- Holds a robot's drive axle and joins gearbox to side wall, so that the wheel's load stays out of the gearbox. The drive must go in and out from outside.
- Datum: axle axis and the wall's outer face, outward positive.
- Wall: 4 mm thick, Ø112 hole with a notch 44 mm wide up to 64 mm above the axis, which passes the motor's socket, four M8 threads on a 136 mm circle at 45°.
- Gearbox: face at −4, Ø69.95 pilot up to −1.5, four M8 threads on a 94 mm circle at 0°.
- Bearings: two 6205 (25 × 52 × 15) at 8 to 23 and 44 to 59. The axle's collar parts their inner rings.
- Seal: 35 × 52 × 7, at 64 to 71.
- The hub's Ø50 body starts at 76. From 25 outward the rim leaves Ø167.
- Wheel load: 1,300 N on a bump, at 101. Torque: 100 N m peak.
- Wet grass and mud. 300 a year.

One piece turned from 6061 billet keeps pilot, spigot and bearing seats on one axis, and no casting tool has to pay for itself at 300 a year.

A Ø111.6 spigot centres the housing in the wall. A flange of Ø156 × 12 covers the hole with its notch and takes both bolt circles. The gearbox screws pass through flange and spigot together, 16 mm of metal, and each carries 100 / (4 × 0.047) = 532 N of the torque.

The boss is Ø70 and ends at 72, 4 mm short of the hub's body. Its Ø52 bore runs straight in from outside, so bearings, circlip and seal all enter from there. The inner bearing stops on a shoulder 3 mm high, and a circlip groove at 59 holds the outer one. At the boss's root the bump gives 1,300 × 89 = 116 N m, only 5 MPa in a 9 mm wall. Chamfers of 1 mm lead in the seal, spigot and pilot.

The model, in build123d:

```python
"""Bearing housing."""

from build123d import *

WALL = 4
CLEAR = {3: 3.2, 4: 4.5, 5: 5.5, 6: 6.6, 8: 9, 10: 10.5, 12: 12.5}  # holes for screws
LEAD = 0.5  # lead-in chamfer
ON_BASE = (Align.CENTER, Align.CENTER, Align.MIN)
GEAR_PCD = 94
GEAR_PILOT = 70
HOUSING_D, HOUSING_T, HOUSING_PCD, HOUSING_BOSS, HOUSING_L = 156, 12, 136, 70, 72
DRIVE_HOLE = 112
BEARING_D = 52
BEARING_W = 15
BEARING_AT = (8, 44)
CLIP_GROOVE = (55, 2.15)  # DIN 472 52 x 2
HUB_START = BEARING_AT[1] + BEARING_W


def ring(diameter, count, start=0, z=0):
    return [Pos(0, 0, z) * place for place in PolarLocations(diameter / 2, count, start).local_locations]


def bore(places, d, depth, above=0.5):
    """Cuts holes that run down from each place."""
    with Locations(*[place * Pos(0, 0, -depth) for place in places]):
        Cylinder(d / 2, depth + above, align=ON_BASE, mode=Mode.SUBTRACT)


def steps(*sizes, mode=Mode.ADD):
    """Adds or cuts round steps (diameter, from, to) along z."""
    for d, low, high in sizes:
        with Locations((0, 0, low)):
            Cylinder(d / 2, high - low, align=ON_BASE, mode=mode)


def circles(part, *which):
    """The round edges (diameter, z) about the z axis."""
    return [e for e in part.edges().filter_by(GeomType.CIRCLE) for d, z in which
            if abs(e.radius - d / 2) < 1e-3 and (e.arc_center - Vector(0, 0, z)).length < 1e-3]


spigot = DRIVE_HOLE - 0.4
with BuildPart() as housing:
    steps((spigot, -WALL, 0), (HOUSING_D, 0, HOUSING_T), (HOUSING_BOSS, HOUSING_T, HOUSING_L))
    steps((GEAR_PILOT, -WALL, -1), (BEARING_D - 6, -1, BEARING_AT[0]), (BEARING_D, BEARING_AT[0], HOUSING_L), mode=Mode.SUBTRACT)
    steps((CLIP_GROOVE[0], HUB_START, HUB_START + CLIP_GROOVE[1]), mode=Mode.SUBTRACT)
    chamfer(circles(housing, (BEARING_D, HOUSING_L), (HOUSING_BOSS, HOUSING_L), (HOUSING_D, HOUSING_T), (spigot, -WALL), (GEAR_PILOT, -WALL)), 2 * LEAD)
    bore(ring(GEAR_PCD, 4, 0, HOUSING_T) + ring(HOUSING_PCD, 4, 45, HOUSING_T), CLEAR[8], HOUSING_T + WALL)

result = housing.part
```
